Three concentric shafts run through a robot's forearm; this is the middle one. It takes torque from a belt pulley at the elbow to a wrist that can be unplugged. Positions count from its rear end.

- Pulley, 35 mm S7 bore, shrunk on: 0 to 25 mm. Ball bearing 35 × 55 × 10: 25 to 35 mm.
- The inner shaft is 23 mm across. Its bearing, 20 × 27 × 4, sits inside this shaft at 105 to 109 mm and must float.
- The outer shaft's bore is 41.5 mm.
- The wrist's male spline has module 0.5, 57 teeth and 25° flanks, and engages from 916 to 932 mm. It is 29.5 mm across, chamfered to 28.5 mm at its end.
- With the wrist off, the free end must stay within 1.3 mm of centre.
- Torque 47 N m at peak; speed 2,550 rpm.

One per arm, 100 arms a year.

Between a 23 mm shaft and a 41.5 mm bore there is room for a tube of 38 × 6 mm. It leaves 1.5 mm round the inner shaft and 1.75 mm outside. I use one 932 mm length of drawn 42CrMo4 tube, straightened before its ends are machined.

The rear 35 mm is turned and ground to 35 mm for pulley and bearing, and the step up to 38 locates the bearing. The bearing's own corner can reach 37 mm across, so the step's chamfer is only 0.2 mm, and its face runs out to 37.6 mm. A 0.75 mm chamfer would end that face at 36.5 mm, and the bearing might not seat. Inside, a 27 mm seat runs 110 mm deep, so the inner shaft's bearing can float. This is the weakest section; 47 N m gives it only about 9 MPa of shear.

The female spline is slotted into the front end, since no broach for its 29.7 mm passes the 26 mm bore. The 27.5 mm bore behind the teeth would give the slotting tool no run-out, so there is an inside groove 30 mm across at 908 to 914 mm; it leaves 4 mm of wall, with about 7 MPa of shear. Just behind it, an outside groove at 898 to 902 mm holds a slit PTFE ring, 40 mm across. That ring keeps the free mouth within 0.8 mm of the outer shaft's centre. The wrist's spline could still miss a mouth with a plain 0.8 mm chamfer: that opens to 29.1 mm, which catches the spline's 28.5 mm end only up to 0.3 mm off centre. So the 45° lead-in opens to 31.2 mm; that catches 1.35 mm, and takes less than 2 mm off the teeth's length.

The model, in CadQuery:

```python
"""The middle shaft (A5), between the outer one (A4) and the inner one (A6). It lies along Z, with its rear end at Z = -188."""

import math
import cadquery as cq

LEAD = 0.8
SHOULDER_LEAD = 0.2  # on outside steps, whose face must reach past the bearing's own corner
PULLEY_WIDTH = 24
A5_BEARING_BORE, A5_BEARING_WIDTH = 35, 10
A6_BEARING_WIDTH = 7
SPLINE_MODULE = 0.5
SPLINE_ANGLE = 25
SPLINE_RELIEF = 8
SPLINE_TEETH, SPLINE_X, SPLINE_LENGTH = 57, 728, 16
BEARING_X = -135
REAR_SHAFT_D, A5_TUBE_BORE = 38, 26  # a drawn tube, straightened to 0.3
SECOND_BEARING_OD, SECOND_BEARING_WIDTH = 27, 4
BEARING_SPACER_WIDTH = 105  # with the rear bearing it holds the axis 6 tube square
GUIDE_RING_BORE, GUIDE_RING_WIDTH, GUIDE_RING_X = 36.9, 4, 710  # it keeps the mouth of the axis 5 tube within 0.8 of the middle, and the lead-ins catch 1.35


def polar(r, degrees):
    return r * math.cos(math.radians(degrees)), r * math.sin(math.radians(degrees))


PULLEY_NOSE = 6  # it bears on the inner ring ahead of it
PULLEY4_X = BEARING_X - PULLEY_NOSE
PULLEY5_X = PULLEY4_X - PULLEY_WIDTH - 4
A5_BEARING_X, A6_BEARING_X = PULLEY5_X + PULLEY_NOSE, PULLEY5_X - PULLEY_WIDTH - 2
REAR_END = A6_BEARING_X + A6_BEARING_WIDTH


def spline_d(modules=0):
    return SPLINE_MODULE * (SPLINE_TEETH + 2 * modules)


def spline_corners(root, tip):
    """Root and tip count in modules from the pitch circle."""
    def half(h):
        return math.degrees(SPLINE_MODULE * (math.pi / 2 - 2 * h * math.tan(math.radians(SPLINE_ANGLE))) / spline_d())

    return [
        polar(spline_d(h) / 2, 360 * k / SPLINE_TEETH + side * half(h))
        for k in range(SPLINE_TEETH)
        for side, h in ((-1, root), (-1, tip), (1, tip), (1, root))
    ]


SECOND_BEARING_X = REAR_END + BEARING_SPACER_WIDTH
SECOND_SEAT_D, SECOND_SEAT_END = SECOND_BEARING_OD + 0.01, SECOND_BEARING_X + SECOND_BEARING_WIDTH + 1  # the bearing floats
GROOVE_START, GROOVE_END = GUIDE_RING_X - 0.1, GUIDE_RING_X + GUIDE_RING_WIDTH + 0.1  # ISO 10766
RUN_OUT_D, RUN_OUT_START, RUN_OUT_END = 30, SPLINE_X - SPLINE_RELIEF, SPLINE_X - 2  # an inside groove, where the slotting tool ends its stroke
MOUTH = SPLINE_X + SPLINE_LENGTH
LEAD_IN_D = 31.2  # a cone at the mouth, which runs out in the bore

seat_r = (A5_BEARING_BORE + 0.01) / 2
shoulder = A5_BEARING_X + A5_BEARING_WIDTH
tube_r = REAR_SHAFT_D / 2
groove_r = GUIDE_RING_BORE / 2
outside = [
    (seat_r - LEAD, REAR_END),
    (seat_r, REAR_END + LEAD),
    (seat_r, shoulder),
    (tube_r - SHOULDER_LEAD, shoulder),
    (tube_r, shoulder + SHOULDER_LEAD),
    (tube_r, GROOVE_START),
    (groove_r, GROOVE_START),
    (groove_r, GROOVE_END),
    (tube_r, GROOVE_END),
    (tube_r, MOUTH - LEAD),
    (tube_r - LEAD, MOUTH),
]

second_r = SECOND_SEAT_D / 2
bore_r = A5_TUBE_BORE / 2
bore_start = SECOND_SEAT_END + 0.6
socket_r = spline_d(-1) / 2
rear_lead = (second_r - bore_r) / 2
front_lead = (socket_r - bore_r) / 2
inside = [
    (second_r + LEAD, REAR_END),
    (second_r, REAR_END + LEAD),
    (second_r, SECOND_SEAT_END),
    (bore_r + rear_lead, bore_start),
    (bore_r, bore_start + rear_lead),
    (bore_r, RUN_OUT_START - front_lead),
    (bore_r + front_lead, RUN_OUT_START),
    (RUN_OUT_D / 2, RUN_OUT_START),
    (RUN_OUT_D / 2, RUN_OUT_END),
    (socket_r, RUN_OUT_END),
    (socket_r, MOUTH - (LEAD_IN_D / 2 - socket_r)),
    (LEAD_IN_D / 2, MOUTH),
]

shaft = (
    cq.Workplane("XZ")
    .polyline(outside + inside[::-1])
    .close()
    .revolve(360, (0, 0, 0), (0, 1, 0))
)

socket_start = SPLINE_X - SPLINE_RELIEF / 2
socket = (
    cq.Workplane("XY", origin=(0, 0, socket_start))
    .polyline(spline_corners(-1.1, 1.2))
    .close()
    .extrude(MOUTH - socket_start)
)

result = shaft.cut(socket)
```
